Between the rear half of a 32 mm stator stack and its coils, something must insulate at up to 130 °C, guide 0.6 mm wire and hold sixteen 1 mm terminal pins against the wire's pull. From the axis, the stack has a 34.4 mm bore, eight poles 7 mm wide whose shoes start at 19.1 mm with backs sloping 33°, slot mouths of 1.9 mm and octagonal yoke flats at 25.2 mm; measured up from its rear face, the pins' feet stand at 0.7 mm, at 5.6 mm either side of each pole's centre line and 18.7 mm out, their 1.07 mm ribs lie from 1.3 to 2.9 mm, a board rests at 5.5 mm, and a bell's hub fills the middle to 35.6 mm diameter. A 1.2 mm winding needle circles the pins, the moulds don't fill deep walls under 0.7 mm, and 50,000 are made a year.

One moulding in unfilled, flame-retardant nylon does all three jobs; without glass it flows into the thin liners.

- Eight liners reach 15.9 mm into the slots, just short of half way. With 0.5° of draft on each face they taper from about 1.0 to 0.7 mm, the mould's limit.
- Saddles 1 mm thick cover the pole ends, with 0.8 mm radii so the wire bends without a sharp edge.
- An outer rim and inner guards keep the end turns in place. Both are 5.5 mm high and carry the board.
- The guards are only 6 mm wide, so the needle can get round the pins.
- Each pin has a tower 2.3 mm across and 3.5 mm high, tied to the guard by a 0.8 mm web against the wire's pull. Its 0.99 mm hole lets the ribs bite, and 0.7 mm of nylon stays between pin and iron.

The part in build123d (millimetres):

```python
"""Rear insulator. With a tower for each terminal pin, tied to the guard by a web. The board lies on the rim and the guards."""

import math
from build123d import *

SHEET = 0.5
STATOR_SHEETS = 64
STACK = STATOR_SHEETS * SHEET
POLES = 8
HALF_POLE = 180 / POLES
BORE = 34.4
YOKE_APOTHEM = 25.2
POLE_WIDTH = 7.0
NECK_HEIGHT, SHOE_SLOPE = 19.1, 33.0  # where the shoe leaves the pole, and the slope of its back
SLOT_MOUTH = 1.9  # passes the winder's 1.2 mm needle
SLOT_CORNER_R = 0.25
LINER_PLAY, LINER, LINER_DRAFT = 0.02, 1.0, 0.5  # the wall tapers to 0.7, the thinnest that the mould fills
LINER_LENGTH = STACK / 2 - 0.1
END_PLATE, SADDLE_R, SADDLE_START, CAP_R = 1.0, 0.8, 19.3, 20.4
RIM_HEIGHT, RIM_DRAFT = 5.5, 0.5
GUARD_R, GUARD_WALL = 18.05, 1.0
REAR_GUARD_WIDTH = 6.0
MOULD_DRAFT = 1.0
START_PIN = (5.6, 18.7)
FINISH_PIN = (-START_PIN[0], START_PIN[1])
PIN_D = 1.0
PIN_FOOT = 0.7
PIN_SEAT_D = PIN_D - 0.01
TOWER_D, TOWER_HEIGHT, TOWER_WEB = 2.3, 3.5, 0.8


def slope(degrees):
    return math.tan(math.radians(degrees))


def turned(point, degrees):
    """A point (x, y) turned about the motor's axis."""
    c, s = math.cos(math.radians(degrees)), math.sin(math.radians(degrees))
    return (point[0] * c - point[1] * s, point[0] * s + point[1] * c)


def mirrored(half):
    """The whole outline from its half at +x."""
    return [*half, *[(-x, y) for x, y in reversed(half)]]


POLE_ANGLES = [360 * k / POLES for k in range(POLES)]
PIN_POINTS = [turned(pin, pole) for pole in POLE_ANGLES for pin in (START_PIN, FINISH_PIN)]
ON_BASE = (Align.CENTER, Align.CENTER, Align.MIN)


def octagon(apothem, corner_r=0.0):
    with BuildSketch() as outline:
        RegularPolygon(apothem, POLES, major_radius=False, rotation=HALF_POLE)
        if corner_r:
            fillet(outline.vertices(), corner_r)
    return outline.sketch


def slot_side(inset=0.0, mouth=SLOT_MOUTH):
    """One side of the winding slot that lies about +y, from its mouth to the yoke, so far inside the iron."""
    flank = POLE_WIDTH / 2 + inset
    neck = NECK_HEIGHT + inset / math.cos(math.radians(SHOE_SLOPE)) - inset * slope(SHOE_SLOPE)
    x, y = turned((-flank, neck), -HALF_POLE)
    tip = (mouth / 2, y - (x - mouth / 2) * slope(SHOE_SLOPE - HALF_POLE))
    return [tip, (x, y), turned((-flank, YOKE_APOTHEM - inset), -HALF_POLE)]


def slot_wall(inset=0.0, mouth=SLOT_MOUTH):
    side = slot_side(inset, mouth)
    corner = (0, (YOKE_APOTHEM - inset) / math.cos(math.radians(HALF_POLE)))
    return [*side, corner, *mirrored(side)[len(side):]]


def slot_outline(inset=0.0):
    """The slot with its mouth, which runs on into the bore."""
    return [(SLOT_MOUTH / 2, BORE / 2 - 1), *slot_wall(inset), (-SLOT_MOUTH / 2, BORE / 2 - 1)]


def slot_liner():
    with BuildPart() as liner:
        for depth in (0, LINER_LENGTH):
            draft = depth * slope(LINER_DRAFT)
            mouth = SLOT_MOUTH + 2 * draft
            with BuildSketch(Plane.XY.offset(-depth)) as section:
                Polygon(*slot_wall(LINER_PLAY + draft, mouth), *reversed(slot_wall(LINER - draft, mouth)), align=None)
                fillet(section.vertices(), SLOT_CORNER_R)
        loft(ruled=True)
    return liner.part


def pole_saddle():
    """The end of a pole, with round edges for the wire."""
    with BuildPart() as saddle:
        with BuildSketch(Plane.XZ.offset(-SADDLE_START)) as section:
            Rectangle(POLE_WIDTH + 2 * LINER, END_PLATE, align=(Align.CENTER, Align.MIN))
            fillet(section.vertices().group_by(Axis.Y)[-1], SADDLE_R)
        extrude(amount=SADDLE_START - YOKE_APOTHEM + LINER / 2)
    return saddle.part


def slot_insulator(guard_width):
    """Lies on the stack at z = 0; its liners reach half way down the slots."""
    with BuildPart() as insulator:
        # Caps on the pole shoes
        with BuildSketch():
            Circle(CAP_R)
            Circle(GUARD_R, mode=Mode.SUBTRACT)
            with PolarLocations(SADDLE_START + LINER, POLES):
                Rectangle(2 * LINER, POLE_WIDTH + 2 * LINER, mode=Mode.SUBTRACT)
            with PolarLocations(0, POLES, HALF_POLE):
                Polygon(*slot_outline(LINER), align=None, mode=Mode.SUBTRACT)
        extrude(amount=END_PLATE)
        # Outer rim and inner guards keep the end turns in place
        with BuildPart():
            extrude(octagon(YOKE_APOTHEM - LINER_PLAY), amount=RIM_HEIGHT, taper=RIM_DRAFT)
            extrude(octagon(YOKE_APOTHEM - LINER), amount=RIM_HEIGHT, taper=-RIM_DRAFT, mode=Mode.SUBTRACT)
        with BuildSketch(Plane.XY.offset(END_PLATE)):
            with PolarLocations(GUARD_R, POLES):
                Rectangle(3 * GUARD_WALL, guard_width)
            Circle(GUARD_R + GUARD_WALL, mode=Mode.INTERSECT)
            Circle(GUARD_R, mode=Mode.SUBTRACT)
        extrude(amount=RIM_HEIGHT - END_PLATE, taper=MOULD_DRAFT)
        with PolarLocations(0, POLES):
            add(pole_saddle())
        with PolarLocations(0, POLES, HALF_POLE):
            add(slot_liner())
    return insulator.part


with BuildPart() as insulator:
    add(slot_insulator(REAR_GUARD_WIDTH))
    with BuildSketch(Plane.XY.offset(END_PLATE)):
        with PolarLocations(0, POLES):
            for side, pin in ((1, START_PIN), (-1, FINISH_PIN)):
                root = Vector(side * (REAR_GUARD_WIDTH / 2 - TOWER_WEB), GUARD_R).normalized() * (GUARD_R + GUARD_WALL / 2)
                SlotCenterPoint((root + pin) / 2, pin, TOWER_WEB)
    extrude(amount=TOWER_HEIGHT - END_PLATE, taper=MOULD_DRAFT)
    with Locations(*PIN_POINTS):
        Cone(TOWER_D / 2, TOWER_D / 2 - TOWER_HEIGHT * slope(RIM_DRAFT), TOWER_HEIGHT, align=ON_BASE)
        with Locations((0, 0, PIN_FOOT)):
            Cylinder(PIN_SEAT_D / 2, TOWER_HEIGHT, align=ON_BASE, mode=Mode.SUBTRACT)

result = insulator.part
```
